This link joins a robot's elbow to its rolling wrist and houses the roll drive. Measure x from the elbow axis, y left and z up from the roll axis.

- x = 113: the elbow's face, 120 x 118, with M6 bolts at y ±11, z ±39 and Ø6 dowels at (-34, 44) and (30, -44).
- x = 266: the gear's seat, Ø48 spigot, twelve M3 on a 62 circle from behind. Its Ø90 flange turns in a Ø100 x 5 seal. The fork starts at x = 300.
- Motor: 40 square, 98 long, centred at (25, -25), behind the gear on two M4 spacers at (36.7, 9.8) and (-21.8, -31.1).
- Top: a valve block, x 175 to 249, 84 wide, seat at z = 40, M3 at x 180 and 244, y ±37. Behind it, a Ø25 stop pad hits the link itself at x = 122, y = 25 with 1.6 kN.
- Below: a lid, x 124 to 280, 80 wide, seat at z = -55, M3 at x 129 and 274, y ±35. A Ø25 stop pad hits it at x = 153, y = -22 with 1.3 kN.
- Roll zero: a gauge with two Ø6 pins bridges the gap to the fork from below, at y = 0. One pin enters this link at x = 290, the other the fork at x = 308.

Bending peaks at 200 N m. Yearly: 1,500.

With openings above and below and a gear seat inside, this is a cored sand casting in A356 with 5 mm walls. It is milled at both ends, above and below.

The openings leave the two side walls to carry bending. Counting only 100 mm of their height, their modulus is 2 x 5 x 100² / 6 = 16,700 mm³, so 200 N m gives 12 MPa. The shell is strong enough without ribs.

The gear sits on a 10 mm bulkhead from x = 256 to 266. The core leaves a straight way from the rear, so a long key reaches the gear's M3 screws and the spacers. The rear end is 19 mm thick above and below the cable opening, which gives the M6 threads their 12 mm. The upper stop pad bears on this solid end.

A thin lid can't take the stop pad by itself. A cast land 9 mm thick backs it from x = 125 to 168. The front end still has 7 mm of metal above and below the seal's bore.

The model, in CadQuery:

```python
"""Forearm tube."""

import math
import cadquery as cq

ZERO_PIN = 6
J4_ZERO_X = 290  # where the pin of the roll's zero gauge enters this tube, from below
DRAFT = 1.3
SEAM = 0.5
LEAD = 0.5
PITCH = {2: 0.4, 3: 0.5, 4: 0.7, 5: 0.8, 6: 1, 8: 1.25, 10: 1.5, 12: 1.75}
CLEAR = {2: 2.4, 3: 3.4, 4: 4.5, 5: 5.5, 6: 6.6, 8: 9, 10: 11, 12: 13.5}
CENTRE = ((0, 0),)


def polar(radius, angle):
    return (radius * math.cos(math.radians(angle)), radius * math.sin(math.radians(angle)))


def ring(count, circle):
    return tuple(polar(circle / 2, 360 * k / count) for k in range(count))


def grid(us, vs):
    return tuple((u, v) for u in us for v in vs)


R4_FLANGE, R4_TAPS, R4_TAP_CIRCLE, R4_TAP, R4_BACK = 90, 12, 62, 3, 48
SEALS = {"J4": (90, 100, 5)}
SEAM_X, TUBE_END, FOREARM_HALF = 113, 298.5, 60
TUBE_ROWS = ((110.5, -59, 59, FOREARM_HALF, 15, 3), (200, -58.5, 58.5, FOREARM_HALF, 15, 3), (301, -57, 57, FOREARM_HALF, 15, 3))
FOREARM_WALL = 5
TUBE_BOLTS, TUBE_PINS = grid((-11, 11), (-39, 39)), ((-34, 44), (30, -44))
BULKHEAD = (256, 266)
J4_SPACERS = (polar(38, 15), polar(38, -125))
HATCH_SEAT, MANIFOLD_SEAT = -55, 40
HATCH, HATCH_OPENING, HATCH_SCREWS = (124, 280, 40), (135, 253.5, -37, 37, 6), grid((129, 274), (-35, 35))
STOP_LAND, STOP_LAND_THICK = (125, 168, -65, -8, 6), 9  # cast metal behind the hatch, where the J3 stop pad meets it
MANIFOLD_X = (175, 249)
MANIFOLD_HALF = 42
MANIFOLD_OPENING = (181, 243, -37, 37, 8)
MANIFOLD_SCREWS = grid((180, 244), (-37, 37))
WAY = {"+X": (1, 0, 0), "-X": (-1, 0, 0), "+Z": (0, 0, 1), "-Z": (0, 0, -1)}
POINT = 0.182  # height of a 140 degree drill point, in diameters


def block(u0, u1, v0, v1, radius, z0, z1):
    """A block with its upright edges rounded."""
    body = cq.Workplane("XY").box(u1 - u0, v1 - v0, z1 - z0, centered=False).translate((u0, v0, z0))
    return body.edges("|Z").fillet(radius) if radius else body


def boss(diameter, start, end, point=(0, 0)):
    """A round boss along x from one level to another."""
    return cq.Workplane("YZ", origin=(start, 0, 0)).center(*point).circle(diameter / 2).extrude(end - start)


def turned(profile, way, level, points=CENTRE):
    """Revolves a profile of (diameter, z), and sets it at points (y, z) or (x, y) of a level with its z along the way."""
    outline = [(d / 2, z) for k, (d, z) in enumerate(profile) if (d, z) != profile[k - 1]]
    tool = cq.Workplane("XZ").polyline(outline).close().revolve(360, (0, 0), (0, 1)).val()
    origins = [(level, u, v) if way[1] == "X" else (u, v, level) for u, v in points]
    return cq.Compound.makeCompound([tool.moved(cq.Location(cq.Plane(o, (0, 1, 0), WAY[way]))) for o in origins])


def bore(way, level, depth, d, lead=0):
    return turned([(0, 0), (d + 2 * lead, 0), (d, -lead), (d, -depth), (0, -depth)], way, level)


def drilled(way, level, depth, d, points, drill=None, deep=None):
    """Holes with a drill point. The drill that goes before a tap or reamer may be smaller and go deeper."""
    drill, deep = drill or d, deep or depth
    profile = [(0, 0.5), (d, 0.5), (d, -depth), (drill, -depth), (drill, -deep), (0, -deep - POINT * drill)]
    return turned(profile, way, level, points)


def tapped(way, level, depth, d, points):
    pitch = PITCH[d]
    return drilled(way, level, depth, d, points, round(d - pitch + 0.01, 1), depth + 2 * pitch)


def reamed(way, level, depth, d, points):
    return drilled(way, level, depth, d, points, d - 0.2, depth + 1)


def eased(rows, count):
    """Rows at even steps, on curves through the given ones that level out at both ends."""
    rates = [[(v - u) / (b[0] - a[0]) for u, v in zip(a, b)] for a, b in zip(rows, rows[1:])]
    level = [1] + [0] * (len(rows[0]) - 1)
    slopes = [level, *([2 * p * q / (p + q) if p * q > 0 else 0 for p, q in zip(a, b)] for a, b in zip(rates, rates[1:])), level]
    for i in range(count + 1):
        s = rows[0][0] + (rows[-1][0] - rows[0][0]) * i / count
        k = max(j for j in range(len(rows) - 1) if rows[j][0] <= s)
        h = rows[k + 1][0] - rows[k][0]
        t = (s - rows[k][0]) / h
        yield [(1 + 2 * t) * (1 - t) ** 2 * a + t * (1 - t) ** 2 * h * p + t * t * (3 - 2 * t) * b + t * t * (t - 1) * h * q
               for a, b, p, q in zip(rows[k], rows[k + 1], slopes[k], slopes[k + 1])]


def half_section(s, middle, edge, half, corner, crown, full):
    """Half a link's section: a face drafted from the parting, two corners, and half of each crowned side."""
    sign, lean = math.copysign(1, edge - middle), math.tan(math.radians(DRAFT))
    a = cq.Vector(abs(edge - middle) - lean * (half - crown - corner), half - crown - corner)
    b = cq.Vector(a.x - corner, half - crown)
    fall = 2 * crown / b.x
    rise = corner * (1 - fall) / (1 - fall * lean)
    knee = (a + b) * (0.5 * (1 - full)) + (a + cq.Vector(-lean * rise, rise)) * full
    spans = [[cq.Vector(abs(edge - middle), 0), a], [a, knee, b], [b, cq.Vector(b.x / 2, half), cq.Vector(0, half)]]
    return [cq.Edge.makeBezier([cq.Vector(middle + sign * p.x, side * p.y, s) for p in span]) for side in (1, -1) for span in spans]


def tube_skin(wall=0):
    """The tube lofted through its rows. With a wall: the room inside it."""
    sections = []
    for s, lo, hi, half, corner, crown in eased(TUBE_ROWS, 4):
        edges = []
        for edge in (lo + wall, hi - wall):
            edges += half_section(s, (lo + hi) / 2, edge, half - wall, max(corner - 0.7 * wall, 2.5), crown, 0.5)
        sections.append(cq.Wire.assembleEdges(edges))
    along = cq.Location(cq.Plane((0, 0, 0), (0, 0, 1), (1, 0, 0)))
    return cq.Workplane(obj=cq.Solid.makeLoft(sections).moved(along))


def tube_core():
    room = (
        cq.Workplane("XZ")
        .polyline([(100, -31), (132, -31), (132, -50), (BULKHEAD[0] + 1, -50), (BULKHEAD[0] + 1, 49), (132, 49), (132, 31), (100, 31)])
        .close()
        .extrude(FOREARM_HALF, both=True)
        .edges("|Y and >X").fillet(3)
        .edges(cq.selectors.BoxSelector((131, -1, -51), (133, 1, 50))).fillet(4)
    )
    return (
        tube_skin(FOREARM_WALL)
        .intersect(room)
        .cut(boss(82, BULKHEAD[0] - 2, TUBE_END))
        .cut(block(MANIFOLD_X[0] - 6, BULKHEAD[1], -FOREARM_HALF, FOREARM_HALF, 0, MANIFOLD_SEAT - 8, 60))
        .union(boss(R4_BACK - 4, 250, TUBE_END))
        .union(boss(R4_FLANGE - 1, BULKHEAD[1] + 2, TUBE_END + 25))
        .union(block(*HATCH_OPENING, -75, -45))
        .cut(block(*STOP_LAND, HATCH_SEAT + STOP_LAND_THICK - 35, HATCH_SEAT + STOP_LAND_THICK))
        .union(block(*MANIFOLD_OPENING, MANIFOLD_SEAT - 10, MANIFOLD_SEAT + 5))
        .union(block(MANIFOLD_X[0] + 1.5, MANIFOLD_X[1] - 1.5, -MANIFOLD_HALF + 1.5, MANIFOLD_HALF - 1.5, 4.5, MANIFOLD_SEAT + 2, MANIFOLD_SEAT + 35))
        .union(boss(70, BULKHEAD[0] - 2, 85))  # a straight way for the key to the J4 reducer's screws
        .union(boss(13, 134, SEAM_X - 0.5, J4_SPACERS[1]))  # a straight way for the tools to the J4 motor plate's lower screw
    )


TUBE_CUTS = [
    # elbow face, front face, hatch seat and manifold seat
    block(SEAM_X - 12, SEAM_X, -75, 75, 0, -75, 75),
    block(TUBE_END, TUBE_END + 12, -75, 75, 0, -75, 75),
    block(HATCH[0] - SEAM, HATCH[1] + SEAM, -HATCH[2] - SEAM, HATCH[2] + SEAM, 5.5, HATCH_SEAT - 12, HATCH_SEAT),
    block(MANIFOLD_X[0] - SEAM, MANIFOLD_X[1] + SEAM, -MANIFOLD_HALF - SEAM, MANIFOLD_HALF + SEAM, 6.5, MANIFOLD_SEAT, MANIFOLD_SEAT + 20),
    # seal seat, reducer well, reducer pilot and screw seat behind the bulkhead
    bore("+X", TUBE_END, SEALS["J4"][2], SEALS["J4"][1], lead=LEAD),
    bore("+X", TUBE_END, TUBE_END - BULKHEAD[1], R4_FLANGE + 3),
    bore("+X", BULKHEAD[1], 13, R4_BACK, lead=LEAD),
    bore("+X", BULKHEAD[0], 4, 83.5),
    # elbow bolts and pins
    tapped("-X", SEAM_X, 12, 6, TUBE_BOLTS),
    reamed("-X", SEAM_X, 8, 6, TUBE_PINS),
    # reducer screws and motor plate screws
    drilled("+X", BULKHEAD[1], 10.5, CLEAR[R4_TAP], ring(R4_TAPS, R4_TAP_CIRCLE)),
    tapped("+X", BULKHEAD[1], 11.5, 4, J4_SPACERS),
    # hatch screws, J4 zero pin and manifold screws
    tapped("-Z", HATCH_SEAT, 8, 3, HATCH_SCREWS),
    reamed("-Z", TUBE_ROWS[-1][1], 5, ZERO_PIN, ((J4_ZERO_X, 0),)),
    tapped("+Z", MANIFOLD_SEAT, 9.5, 3, MANIFOLD_SCREWS),
]

part = tube_skin().cut(tube_core(), clean=False)
for tool in TUBE_CUTS:
    part = part.cut(tool, clean=False)

result = part
```
